Inside a tube heater, 1,500 a year, one frame carries the hot unit, electrics and front, drains 50 mL spilled at the well's corners (±71/±26), and bears 100 N on the mains plug or either end of the 140 mm block. In mm from the bench under the well's middle (x right/y back), its underside, 8.5 up, takes M3 screws for feet at ±82/−102 and ±82/90, standoffs at ±40/±17 and a front bracket at ±45/−97 that slides ±1 in y, and an M4 earth stud at −36/72. Its rear face, at y 101.3, takes (x/height) a C14 inlet (27.5×32, screws ±18, plug 5 higher) at −64/46, a 6 mm jack at 80/64, 5 mm lid bushes at ±77/89, 5.2 mm board supports at 29±43/37±18.5 and 3.2 mm bracket rivets at 15.5±11.5/24.5, and enters a cover slid on from behind, at least 174.7 wide at height 8.5 and 193 at 42, with its ceiling no lower than 98.2 out to ±80, then falling to 96.4 at ±90.7 and rounded into the sides at radius 5.5.

The frame gets wet, carries an earth and takes two hard pushes, so it is one piece of 1.52 mm stainless 304, laser cut and folded without a press tool. A push on the plug bends the rear fold: 100 N × 41 mm / 33.5 mm³ = 122 MPa over the inlet's half, against a yield near 205. A push on the block's end puts about 90 N on the floor's near edge, 47 mm from the standoffs: 90 × 47 / 31 mm³ = 136 MPa in the strip between the vents. A push on a corner is worse and needs a test. Flanges 14.5 mm high stiffen the floor's sides. They stop short of the feet, whose holes would otherwise run into the bend, and 1.6 mm reliefs keep their ends from tearing. Six 6 mm drains lie under the well's corners and long sides. The rear wall's sides clear the cover by at least 0.4 mm.

CAD program (build123d, mm):

```python
"""Chassis."""

from functools import cache
from build123d import *

HALF_W, BASE_Z, CREASE_Z, CROWN_Z, REAR_Y = 100, 6, 42, 108, 104
SHOULDER = (98.5, 98.5)
SHOULDER_R = 9
WALL = 2.4
WAIST = 3.5
TAB_T = 2.5
FEET = [(x, y) for x in (-82, 82) for y in (-102, 90)]
CLEAR = {3: 3.4, 4: 4.5}
SHEET, SHEET_R, FLOOR_X = 1.52, 1.6, 87
FLOOR_Z = BASE_Z + TAB_T
PANEL_Y, PANEL_FOOT, PANEL_TOP = REAR_Y - WALL - 0.3, 12.5, 97.8
PANEL = Plane((0, PANEL_Y, 0), x_dir=(-1, 0, 0), z_dir=(0, 1, 0))  # the rear wall, seen from behind
FLOOR_FRONT, SIDE_Y, SIDE_TOP, RELIEF = -118, (-90, 80), 23, 1.6  # a flange stiffens either side of the floor
TIES, TIE_SLOT, TIE_BAR = [(-22, SIDE_TOP), (62, SIDE_TOP), (36, 35)], (6, 2.5), 4  # in the left flange, the last on an ear
SOLE_SCREWS = [(-45, -97), (45, -97)]
SOLE_PLAY = 1
VENT, VENT_PITCH, VENT_COUNT, VENT_Y = (16, 2), 7, 23, 52
DRAIN_D, DRAIN_PITCH = 6, (73, 56)  # under the well's open corners and its sides
CLINCH_HOLE = 4.2
STUD = (-36, 72)
INLET, INLET_CUT, INLET_PITCH = (64, 46), (27.5, 32), 36
INLET_SCREWS = [(INLET[0] + s * INLET_PITCH / 2, INLET[1]) for s in (-1, 1)]
JACK = (-80, 64)
BUSHES = [(-77, 89), (77, 89)]
SUPPLY_AT = (-29, 37)
SUPPORT_PITCH = (86, 37)  # the lower pair's holes stay 4 clear of the bend
BRACKET_AT = (-15.5, 24.5)
RIVET_PITCH, RIVET_HOLE = 23, 3.3
PILLARS = [(x, y) for x in (-40, 40) for y in (-17, 17)]
CUT, COMMON = Mode.SUBTRACT, Mode.INTERSECT


def folded(points, t, r):
    """The section of a bent sheet whose middle runs through the points."""
    with BuildSketch() as strip:
        with BuildLine():
            FilletPolyline(*points, radius=r + t / 2)
        trace(line_width=t)
    return strip.sketch


@cache
def section(inset=0):
    """The case seen from the front: arched top, round shoulders, sides tucked in toward the bench."""
    x, z = SHOULDER
    with BuildSketch() as outline:
        with BuildLine():
            side = Line(SHOULDER, (HALF_W, CREASE_Z))
            blend = JernArc(side @ 1, (-0.03, -1), 30, -15)
            tuck = PolarLine(blend @ 1, 40, direction=blend % 1)
            mirror(about=Plane.YZ)
            Line(tuck @ 1, (-(tuck @ 1).X, (tuck @ 1).Y))
            ThreePointArc((-x, z), (0, CROWN_Z), (x, z))
        make_face()
        fillet(outline.vertices().group_by(Axis.Y)[-1], SHOULDER_R)
        if inset:
            offset(amount=-inset, kind=Kind.INTERSECTION)
    return outline.sketch


SUPPORTS = [(SUPPLY_AT[0] + p.position.X, SUPPLY_AT[1] + p.position.Y) for p in GridLocations(*SUPPORT_PITCH, 2, 2)]
RIVETS = [(BRACKET_AT[0] + s * RIVET_PITCH / 2, BRACKET_AT[1]) for s in (-1, 1)]
SIDE_MID, SIDE_L, SIDE_ROOT = sum(SIDE_Y) / 2, SIDE_Y[1] - SIDE_Y[0], FLOOR_X - SHEET - SHEET_R - 1


def floor_holes():
    with BuildSketch() as holes:
        for places, d in ((FEET, CLINCH_HOLE), (PILLARS, CLEAR[3]), ([STUD], 4), (GridLocations(*DRAIN_PITCH, 3, 2).locations, DRAIN_D)):
            with Locations(*places):
                Circle(d / 2)
        with Locations(*SOLE_SCREWS):
            SlotCenterToCenter(2 * SOLE_PLAY, CLEAR[3], rotation=90)
        with Locations((SIDE_ROOT + 5, SIDE_MID), (-SIDE_ROOT - 5, SIDE_MID)):  # room for the flanges, with their reliefs
            Rectangle(10, SIDE_L + 2 * RELIEF)
    return holes.sketch


def side_wall(side):
    ties = TIES if side < 0 else []
    with BuildSketch() as wall:
        for y, wide, top in ((SIDE_MID, SIDE_L, SIDE_TOP), *[(y, 14, top) for y, top in ties]):
            with Locations((y, PANEL_FOOT)):
                Rectangle(wide, top - PANEL_FOOT, align=(Align.CENTER, Align.MIN))
        fillet(wall.vertices().filter_by_position(Axis.Y, SIDE_TOP - 1, 100), 2)
        for y, top in ties:
            with Locations((y, top - TIE_BAR - TIE_SLOT[1] / 2)):
                SlotOverall(*TIE_SLOT, mode=CUT)
    return wall.sketch


def rear_wall():
    with BuildSketch() as wall:
        add(section(WAIST + 0.4))
        with Locations((0, PANEL_FOOT)):
            Rectangle(2 * HALF_W, PANEL_TOP - PANEL_FOOT, align=(Align.CENTER, Align.MIN), mode=COMMON)
        with Locations(INLET):
            RectangleRounded(*INLET_CUT, 2, mode=CUT)
        for places, d in ((INLET_SCREWS, CLEAR[3]), ([JACK], 6.2), (BUSHES, 5), (SUPPORTS, 5.4), (RIVETS, RIVET_HOLE)):
            with Locations(*places):
                Circle(d / 2, mode=CUT)
    return wall.sketch


x, y, z = FLOOR_X - SHEET / 2, PANEL_Y - SHEET / 2, FLOOR_Z + SHEET / 2
with BuildPart() as chassis:
    with BuildSketch(Plane.YZ):
        add(folded([(FLOOR_FRONT, z), (y, z), (y, PANEL_FOOT)], SHEET, SHEET_R))
    extrude(amount=FLOOR_X, both=True)
    with BuildSketch():
        add(floor_holes())
        with GridLocations(VENT_PITCH, 2 * VENT_Y, VENT_COUNT, 2):  # vents, whose bars also take the ties of the signal wires
            SlotOverall(*VENT, rotation=90)
    extrude(amount=PANEL_FOOT, mode=CUT)
    extrude(PANEL * rear_wall(), SHEET, dir=-PANEL.z_dir)
    for side in (-1, 1):
        with BuildSketch(Plane.XZ.offset(-SIDE_MID)):
            add(folded([(side * SIDE_ROOT, z), (side * x, z), (side * x, PANEL_FOOT)], SHEET, SHEET_R))
        extrude(amount=SIDE_L / 2, both=True)
        extrude(Plane.YZ.offset(side * x) * side_wall(side), SHEET / 2, both=True)

result = chassis.part
```
